A gear motor hangs under a spindle housing, and a hollow piece between them has to hold both in line.

- Housing: flat face 90 mm across, bore 42 mm, four M5 threads on a 76 mm circle. A bearing's outer ring lies 2 mm inside the bore and must be clamped; only its rim outside 36 mm may be touched.
- The 12 mm spindle stands 34 mm out of that face.
- Motor plate: its centring spigot is 57.95 mm across and 2 mm long, and the motor's shaft stands 24 mm out of its seat. Four long M5 screws pass through plate and lantern into the housing.
- A coupling, 40 mm across and 44 mm long, joins the shafts, which must not touch. Its two clamp screws lie 13.5 mm off the axis and are tightened in place.
- 20 N m peak, 30 rpm. Fingers must stay out.
- In air; 12 a year.

Alignment decides the process: both centring diameters should be turned true to each other. The lantern is 6061 aluminium, which is light and quick to bore out.

It is 68 mm long: 34 for the spindle, 24 for the motor shaft and 10 between their ends. A spigot of 41.95 mm centres it in the housing and clamps the bearing's outer ring. At 2 mm it would be only as long as the ring lies deep, and a bearing may be 0.12 mm narrower than its nominal width, which would leave the ring loose. So the spigot is turned 2.5 mm long, then faced to suit each housing, to the measured depth plus 0.02 mm. Its lead-in is turned 1 mm long, since the facing takes about half of it. Its 36 mm bore keeps off the rest. Beyond a 6 mm floor the bore opens to 58 mm, which takes the motor plate's spigot and leaves 9 mm round the coupling.

The wall is 16 mm thick, so the four screws run inside it. Their holes are 6.6 mm, since a drill may wander over 68 mm and the spigots do the centring. Slots at most 8 mm wide and 44 mm long, with corners of 3.5 mm, front and back, lie in line with the clamp screws. They admit a key, but keep fingers off the coupling, which turns 26 mm behind their mouths: up to that width ISO 13857 asks for 20 mm from a slot's mouth to a moving part. For a slot 10 mm wide it asks for 80 mm.

The model, in OpenSCAD, has the spigot as it is turned, before it is faced:

```openscad
// Lantern. Its spigot centres it in the housing and clamps the bearings' outer rings.
// z = 0 is the housing's face, and z runs down to the motor.

$fn = 180;
eps = 0.01;

CLEAR_M6 = 6.6;
LEAD_IN = 0.5;
BEARING = [20, 42, 12];
LANTERN_D = 90;
LANTERN_BORE = 58;
LANTERN_H = 68;
LANTERN_CIRCLE = 76;
SPIGOT = 2.5;  // as turned; then faced to suit each housing, to the ring's measured depth plus 0.02
LANTERN_WINDOW = [8, 44, 3.5];  // no wider than 8, to keep fingers off the coupling
LANTERN_WINDOW_AT = [13.5, 0, LANTERN_H - 30];  // in line with the coupling's clamp screws

spigot = BEARING[1] - 0.05;

module ring_of(circle, count, start = 0) {
    for (k = [0 : count - 1])
        rotate([0, 0, start + 360 * k / count])
            translate([circle / 2, 0, 0])
                children();
}

module rounded_rectangle(wide, high, radius) {
    offset(r = radius)
        square([wide - 2 * radius, high - 2 * radius], center = true);
}

// Revolves an outline of (diameter, z) about z.
module turned(profile) {
    rotate_extrude()
        polygon([for (p = profile) [p[0] / 2, p[1]]]);
}

difference() {
    turned([
        [36, -SPIGOT],
        [spigot - 2, -SPIGOT],  // a double lead-in, since facing takes about half of it
        [spigot, 2 * LEAD_IN - SPIGOT],
        [spigot, 0],
        [LANTERN_D, 0],
        [LANTERN_D, LANTERN_H],
        [LANTERN_BORE + 1, LANTERN_H],
        [LANTERN_BORE, LANTERN_H - LEAD_IN],
        [LANTERN_BORE, 6],
        [36, 6]
    ]);

    // lets in a key, but no finger
    translate(LANTERN_WINDOW_AT)
        rotate([90, 0, 0])
            linear_extrude(height = LANTERN_D, center = true)
                rounded_rectangle(LANTERN_WINDOW[0], LANTERN_WINDOW[1], LANTERN_WINDOW[2]);

    ring_of(LANTERN_CIRCLE, 4, 45)
        translate([0, 0, -eps])
            cylinder(d = CLEAR_M6, h = LANTERN_H + 2 * eps);
}
```
